A horizontal tube trails behind the right truck of our cutting gantry. Posts on it mark the machine's tail for people who walk beside the track. Design the post.

It stands on the top of that tube, which lies 720 above the floor. The tube is 40 wide, but its corners are rounded to a radius of 6, so only the middle 28 is flat. The post's top should come between 1.2 and 1.4 m above the floor. Nothing is mounted on it, but someone may lean on the top with 300 N from any side. Grinding dust settles everywhere, so it mustn't collect inside. Two per machine, 60 a year.

A length of square tube does this job: 40 x 40 x 3 in S235, sawn to 560 and welded on. Its width matches the tube below, so the sides run flush, and the top comes to 1280 above the floor.

The worst stress is at the foot: 300 N x 560 = 168 Nm on a section modulus of about 4,660 mm³ gives 36 MPa for a push square to a face. Across the corners the modulus is about 3,610 mm³, which gives 47 MPa, against a yield strength of 235 MPa. A solid bar would add weight for nothing.

Both ends are square cuts, broken 0.3. The weld closes the lower one. Along the two flush sides it must fill the groove over the lower tube's rounded corners, which is open about 1 at the post's inner face and 6 at its outer face. A stock plug for 40 x 3 tube shuts the upper end against dust. There are no holes.

The model, in build123d:

```python
"""Upright."""

from build123d import *

CUT = Mode.SUBTRACT
EDGE_BREAK = 0.3  # on cut edges that a hand meets; pieces too large to tumble are dressed by hand before they are coated


def mid(size, centre=0):
    return centre - size / 2, centre + size / 2


OUTRIGGER = 40
UPRIGHT_HEIGHT = 560


def sawn_edges(part, axis):
    return part.faces().filter_by(axis).edges()


def break_edges(edges, size):
    """A size of 0 leaves the piece as it comes from the machine."""
    if size:
        chamfer(edges, size)


def oblong(plane, u, v, radius=0, wall=0):
    """A rectangle between two limits each way; with a wall, a hollow section."""
    with BuildSketch(plane) as sketch:
        with Locations((sum(u) / 2, sum(v) / 2)):
            for inset, mode in ((0, Mode.ADD), (wall, CUT))[: 2 if wall else 1]:
                sizes = abs(u[1] - u[0]) - 2 * inset, abs(v[1] - v[0]) - 2 * inset
                RectangleRounded(*sizes, radius - inset, mode=mode) if radius > inset else Rectangle(*sizes, mode=mode)
    return sketch.sketch


edge_break = EDGE_BREAK

with BuildPart() as p:
    extrude(oblong(Plane.XY, mid(OUTRIGGER), mid(OUTRIGGER), 6, 3), UPRIGHT_HEIGHT)
    break_edges(sawn_edges(p.part, Axis.Z), edge_break)

result = p.part
```
